- Closes the housing of a pluggable optical module; 100,000 a year.
- Datum: rear tip, x forwards; heat-sink face z=0; centre y=0.
- Housing: flat rim at z 7, x 8.3–69.2, dropping to z 6.45 up to x 70.8; outline |y| 9.175. M1.6 countersunk screws, heads 2.4, at x 58.2, y ±7 and x 9.5, y 0.
- Cage: top at z 8.5 up to x 52.4; beyond it, z 11.6 at most.
- Board: back at z 6.25, to be held down near its edges.
- Heat pad: 6×9×1 at x 20.5, 0.36 W.
- Slider hooks: x 63–67.5, z 7.15–7.55, |y| over 7.5; must stop after 1.9 forwards, 30 N.
- Slider legs: x 34.4–35.6, |y| 7.7–8.4, up to z 7.6.
- Return springs: diameter 1.5, x 46.8–54.8, |y| 7.7, axis z 4.25, in housing pockets open at the top; to be held down.
- Fibre ribbon: top at z 4.55, in a housing slot 3.7 wide at x 51–52.2; slot to be closed above it.
- Conductive beads: 0.7, along both rims.
- Plug sleeve: 12.4×7.7, axis z 4.4; sealing ring at x 57, 1 thick, round the receptacle's barrel, 8.1×4.3 there.
- Label: 26.4×15.4.
- 0–70 °C.

Grooves, ribs and stops on one plate call for a casting. I use zinc, nickel plated, with every feature facing up or down so that the die only opens and shuts. The screw holes and countersinks are cored.

The plate is 1.5 mm thick in the cage and rises to z 10.1 over the nose, where the plug needs height. Over the bay the roof is 0.8 mm, or 0.65 mm under the label's recess.

Posts at x 69.4 stop the slider's hooks after 1.9 mm. Slots with 10° sides guide the legs in as the cover comes down. Ribs reach to z 6.25 and clamp the board.

The bead grooves are 0.85 mm wide and 0.55 mm deep, which squeezes a 0.7 mm bead by 21%. A boss 0.8 mm from the board squeezes the heat pad by 20%.

CAD program (FreeCAD, mm):

```python
"""Cover. x = 0 at the rear tip and falls towards the front: the brief's x 58.2 is -58.2 here."""

from math import radians, sin, tan

import FreeCAD as App
import Part
from FreeCAD import Vector

HALF, HEIGHT, SHOULDER = 18.35 / 2, 8.5, -52.4
STOP = -4.2
LATCH = STOP - 29.6
CARD_HALF = 16.4 / 2
CARD_BACK = HEIGHT - 2.25
FRONT = -70.8
NOSE_UP = 1.6
SEAM = 7.0
WALL_END = -8.3
EDGE = 0.3
TONGUE_END, TONGUE_HALF, TONGUE_T = -2.3, 7.05, 0.65
POST, POST_FOOT = -69.4, 6.6
DRAFT = 1
LEDGE_DRAFT = 3
FIT, PLAY, ROOM = 0.03, 0.1, 0.15  # a side in close seats; in guides; where pieces must not touch
CEILING = 7.7
CORNER = 0.5
BAY_FRONT, BAY_REAR = -51, WALL_END - 1.1
ROOF_NECK, ROOF_HALF = 5.4, 7  # the bay in the cover
LEDGE = 7.6
BOSS_D, TRACK_ROOM = 3.2, 0.3
BEAD_GROOVE = (0.85, 0.55)
BEAD_LINE = [(-56, 6.5), (-30.5, 6.5), (-28.9, 8.1), (-17.3, 8.1)]
RING_X = -57
RING_GAP = 0.75
RING_SEAT = 1.8
SINK_D = 2.8
CLEAR_D = 1.8
SCREWS = [(-58.2, -7, HEIGHT + NOSE_UP), (-58.2, 7, HEIGHT + NOSE_UP), (-9.5, 0, HEIGHT)]
STRIP = 0.4
ARM_OUT = 9.15
ARM_LOW, ARM_HIGH, ARM_END = 1.6, 6.9, LATCH - 0.6
ARM_Z = (ARM_LOW + ARM_HIGH) / 2
RAMP = -40
RAMP_ANGLE = 10
DIP = 1.05
POCKET = ARM_OUT - STRIP - DIP  # the inner side of the slots for the slider's legs
LEG_FRONT, LEG_TOP, LEG_LEAD = ARM_END - 1.2, 7.6, 10  # a leg at each arm's end runs in a slot of the cover and keeps the tip in
LEG_OUT = ARM_OUT - (LEG_FRONT - RAMP) * tan(radians(RAMP_ANGLE))
HOOK_FRONT, HOOK_END, HOOK_Z, HOOK_Y = -67.5, -63, SEAM + ROOM, 7.5
HOOK_ROOF = HOOK_Z + STRIP + ROOM
STROKE = HOOK_FRONT - POST  # the hooks stop at the cover's front posts
LUG_X = -46.8
SPRING_D = 1.5
SPRING_L = 8
SPRING_Y = 7.7
SPRING_SEAT, SPRING_ROOM = LUG_X - SPRING_L, SPRING_D + 0.2
AXIS, CATCH = 4.4, -69.5
OPTICAL = CATCH + 8.3
MOUTH_HALF, MOUTH_H = 6.6, 8.1
BODY_REAR = OPTICAL + 0.8
BODY_W = 10.6
EAR_X = -63.6
PORT_SET = 0.25
BARREL_W = 8.2
BARREL_H = 4.4
BARREL_R = 1
YOKE_T = 1.8
YOKE_BEVEL = 0.7
MT_L = 8
PIN_L = 11
PIN_OUT = 2.2
KEEPER_X = OPTICAL + MT_L
PORT_WALL = OPTICAL + PIN_L - PIN_OUT + PORT_SET
SLOT_HALF = 1.85
SLOT_H = 1
YOKE_ROOM = BODY_REAR + YOKE_T - YOKE_BEVEL + PLAY
MOUTH = [(FRONT - 1, MOUTH_HALF), (EAR_X + 1.6, MOUTH_HALF), (OPTICAL + 0.2, 5.9), (YOKE_ROOM, 5.9), (YOKE_ROOM + 1.2, 4.7), (PORT_WALL, 4.7)]
BOARD_STEP = -28
BOARD_WIDE = -16.5
BOARD_WAIST = 7.4
REST_END, REST_Y = -26.5, 6.8  # where the castings grip the corners at the board's step
PAD_GAP = 0.8
PAD_X = -20.5
PAD = (6, 9)
LABEL_X = -25.9
LABEL = (26.4, 15.4)
RECESS = 0.15


def both_sides(half):
    """A closed outline from its half on the +y side."""
    return [*[(x, -y) for x, y in half], *half[::-1]]


def span(x0, x1, y0, y1, z0, z1):
    """A block from corner to corner."""
    return Part.makeBox(x1 - x0, y1 - y0, z1 - z0, Vector(x0, y0, z0))


def doubled(shape):
    """A shape together with its mirror image on the other side."""
    return shape.fuse(shape.mirror(Vector(0, 0, 0), Vector(0, 1, 0)))


def pair(x0, x1, y0, y1, z0, z1):
    """The same block on both sides."""
    return doubled(span(x0, x1, y0, y1, z0, z1))


def bend(before, corner, after, radius):
    """Start, middle and end of the arc that rounds a corner."""
    back = (before - corner).normalize()
    ahead = (after - corner).normalize()
    angle = back.getAngle(ahead) / 2
    reach = radius / tan(angle)
    inward = (back + ahead).normalize()
    return corner + back * reach, corner + inward * (radius / sin(angle) - radius), corner + ahead * reach


def rounded(half, radius=CORNER):
    """A symmetric outline with round corners."""
    points = [Vector(x, y, 0) for x, y in both_sides(half)]
    count = len(points)
    bends = [bend(points[i - 1], points[i], points[(i + 1) % count], radius) for i in range(count)]
    edges = []
    for i, arc in enumerate(bends):
        edges.append(Part.LineSegment(bends[i - 1][2], arc[0]).toShape())
        edges.append(Part.Arc(*arc).toShape())
    return Part.Wire(edges)


def plate(wire, low, high):
    """An outline raised from one height to another."""
    return Part.Face(wire).extrude(Vector(0, 0, high - low)).translated(Vector(0, 0, low))


def drafted(front, rear, low, high):
    """A full-width plate with drafted sides and a soft upper edge."""
    inset = (high - low) * tan(radians(DRAFT))
    radius = EDGE + 0.1
    foot = rounded([(front, HALF), (rear, HALF)], radius)
    crown = rounded([(front + inset, HALF - inset), (rear - inset, HALF - inset)], radius - inset)
    block = Part.makeLoft([foot.translated(Vector(0, 0, low)), crown.translated(Vector(0, 0, high))], True, True)
    upper = max(block.Faces, key=lambda face: face.CenterOfMass.z)
    return block.makeFillet(EDGE - 0.1, upper.Edges)


def flared(wire, low, high, angle):
    """A pocket with the given outline at its top that widens downward."""
    wide = wire.makeOffset2D((high - low) * tan(radians(angle)), 2)
    return Part.makeLoft([wide.translated(Vector(0, 0, low)), wire.translated(Vector(0, 0, high))], True, True)


def round_barrel(gap):
    """Width, height and corner radius of an outline that stands off the receptacle's barrel at the port gasket."""
    gap -= (RING_X - BODY_REAR) * tan(radians(DRAFT))
    return BARREL_W + 2 * gap, BARREL_H + 2 * gap, BARREL_R + gap


def ring_seat(low, high):
    """A saddle across the mouth that squeezes the port gasket."""
    width, height, radius = round_barrel(RING_GAP)
    barrel = span(RING_X - RING_SEAT, RING_X + RING_SEAT, -width / 2, width / 2, AXIS - height / 2, AXIS + height / 2)
    barrel = barrel.makeFillet(radius, [edge for edge in barrel.Edges if abs(edge.Curve.Direction.x) > 0.5])
    return span(RING_X - RING_SEAT / 2, RING_X + RING_SEAT / 2, -BODY_W / 2, BODY_W / 2, low, high).cut(barrel)


top = HEIGHT + NOSE_UP
cover = drafted(SHOULDER - 2, WALL_END, SEAM, HEIGHT)  # its front end lies inside the nose
profile = [(WALL_END - 1, SEAM), (WALL_END, SEAM), (WALL_END, HEIGHT - TONGUE_T), (TONGUE_END, HEIGHT - TONGUE_T), (TONGUE_END, HEIGHT), (WALL_END - 1, HEIGHT)]
tongue = Part.Face(Part.makePolygon([Vector(x, -TONGUE_HALF, z) for x, z in [*profile, profile[0]]]))
tongue = tongue.extrude(Vector(0, 2 * TONGUE_HALF, 0))
boss = Part.makeCylinder(BOSS_D / 2, HEIGHT - SEAM, Vector(*SCREWS[2][:2], SEAM))
nose = drafted(FRONT, SHOULDER, SEAM, top)
cover = cover.fuse(tongue).fuse(boss).fuse(nose).removeSplitter()
label_x, label_y = (LABEL[0] + 0.8) / 2, (LABEL[1] + 0.8) / 2
label = plate(rounded([(LABEL_X - label_x, label_y), (LABEL_X + label_x, label_y)]), HEIGHT - RECESS, HEIGHT)
cover = cover.cut(label)

# Front posts, at which the slider's hooks stop
cover = cover.fuse(plate(rounded([(FRONT, HALF), (POST, HALF)], EDGE + 0.1), POST_FOOT, SEAM))
cover = cover.cut(pair(POST, HOOK_END + 0.2, HOOK_Y - 0.2, HALF, POST_FOOT, HOOK_ROOF))

# Port mouth and bay
mouth = rounded([*MOUTH[:-1], (KEEPER_X - 0.6, MOUTH[-1][1])], 0.4)
cover = cover.cut(flared(mouth, AXIS, AXIS + MOUTH_H / 2, LEDGE_DRAFT))
cover = cover.fuse(ring_seat(SEAM, AXIS + MOUTH_H / 2)).removeSplitter()
bay = plate(
    rounded([(BAY_FRONT, ROOF_NECK), (REST_END, ROOF_NECK), (REST_END, ROOF_HALF), (SCREWS[2][0] - 2.2, ROOF_HALF)]),
    SEAM,
    CEILING,
)
pad_x, pad_y = (PAD[0] + 1) / 2, (PAD[1] + 1) / 2
pad = plate(rounded([(PAD_X - pad_x, pad_y), (PAD_X + pad_x, pad_y)], 1), CARD_BACK + PAD_GAP, CEILING)
cover = cover.cut(bay.cut(pad))

# Grooves for the seam gaskets, and slots that widen toward the slider's legs
line = [Vector(x, y, SEAM) for x, y in BEAD_LINE]
first, second = bend(*line[:3], 1), bend(*line[1:], 1)
bead = Part.Wire([
    Part.LineSegment(line[0], first[0]).toShape(),
    Part.Arc(*first).toShape(),
    Part.LineSegment(first[2], second[0]).toShape(),
    Part.Arc(*second).toShape(),
    Part.LineSegment(second[2], line[3]).toShape(),
])
across, up = Vector(0, BEAD_GROOVE[0] / 2, 0), Vector(0, 0, BEAD_GROOVE[1])
section = Part.makePolygon([
    line[0] - across,
    line[0] + across,
    line[0] + across + up,
    line[0] - across + up,
    line[0] - across,
])
groove = bead.makePipeShell([section], True, False)
cover = cover.cut(doubled(groove))
slot_rear = ARM_END + ROOM
slot_front = slot_rear - (ARM_END - LEG_FRONT + STROKE + 2 * ROOM)
slot = Part.makePolygon([
    Vector(slot_front, POCKET, 0),
    Vector(slot_rear, POCKET, 0),
    Vector(slot_rear, LEG_OUT + FIT, 0),
    Vector(slot_front, LEG_OUT + FIT, 0),
    Vector(slot_front, POCKET, 0),
])
cover = cover.cut(doubled(flared(slot, SEAM, LEG_TOP + ROOM, LEG_LEAD)))

# Ribs that register in the shell, clamp the board on its ledges, hold the springs down and close the bay's ends
for rib in (
    pair(BOARD_WIDE, WALL_END - 0.1, LEDGE, CARD_HALF + 0.05, CARD_BACK, SEAM),
    pair(BOARD_STEP, REST_END, REST_Y, BOARD_WAIST, CARD_BACK, SEAM),
    pair(BAY_REAR, WALL_END - 0.1, BOSS_D / 2 + 0.3, CARD_HALF, CARD_BACK + TRACK_ROOM, SEAM),
    pair(SPRING_SEAT + 0.2, LUG_X - STROKE - 0.3, SPRING_Y - 0.6, SPRING_Y + 0.6, ARM_Z + SPRING_ROOM / 2, SEAM),
    span(PORT_WALL + ROOM, BAY_FRONT, PLAY - SLOT_HALF, SLOT_HALF - PLAY, AXIS + SLOT_H / 2, SEAM),
):
    cover = cover.fuse(rib)
for x, y, z in SCREWS:
    cover = cover.cut(Part.makeCylinder(CLEAR_D / 2, z, Vector(x, y, 0)))
    cover = cover.cut(Part.makeCone(0, SINK_D / 2, SINK_D / 2, Vector(x, y, z - SINK_D / 2)))

result = cover.removeSplitter()
Part.show(result)
```
